A fly swatter that doubles as an insect trap has a row of ultraviolet lamps on a board inside its handle, and they need a cover that lets the ultraviolet out and spreads it. Measured from the board's face, the handle's inner seat is 1.4 mm up and its outer face 5.5 mm up; the opening between them is a round-ended slot, 87.3 x 15.3 mm at the seat and narrowing 1 degree a side outward, and the seat round it is 89.8 x 17.8 mm overall. The folded head passes 1.5 mm in front of the outer face, the cover must not push out under a thumb, and 100,000 are needed a year.

Ordinary clear plastics absorb much of the ultraviolet, so this is a UV-passing acrylic, moulded with a frosted surface that spreads the light of single lamps.

The cover goes in from inside. A flange 1.4 mm thick fills the space between board and seat, so a thumb only presses the cover onto the board, and it cannot come out forward. The flange is bonded to the seat.

The body is 87 x 15 mm, which leaves at least 0.15 mm a side, with the same 1 degree of draft as the opening. It is 5.7 mm high and so stands 0.2 mm proud of the handle, which leaves 1.3 mm to the folded head. Walls and roof are 1.4 mm like the flange, for even cooling, and leave 4.3 mm of height above the board for the lamps. The gate sits on the flange's edge, where it is hidden. The outer edge is rounded 0.6 mm.

The part in CadQuery (millimetres):

```python
"""Lamp cover."""

import cadquery as cq

DRAFT = 1
HANDLE_H = 13
LAMP_L = 87
LAMP_W = 15
LAMP_WALL = 1.4
PROUD = 0.2
STRIP_Z = 7.5


def lamp_plan(outset):
    return cq.Workplane("XY").slot2D(LAMP_L + 2 * outset, LAMP_W + 2 * outset, 90)


height = HANDLE_H + PROUD - STRIP_Z
cover = (
    lamp_plan(0)
    .extrude(height, taper=DRAFT)
    .faces(">Z")
    .edges()
    .fillet(0.6)
    .union(lamp_plan(LAMP_WALL).extrude(LAMP_WALL))
    .cut(lamp_plan(-LAMP_WALL).extrude(height - LAMP_WALL, taper=DRAFT))
)

result = cover
```
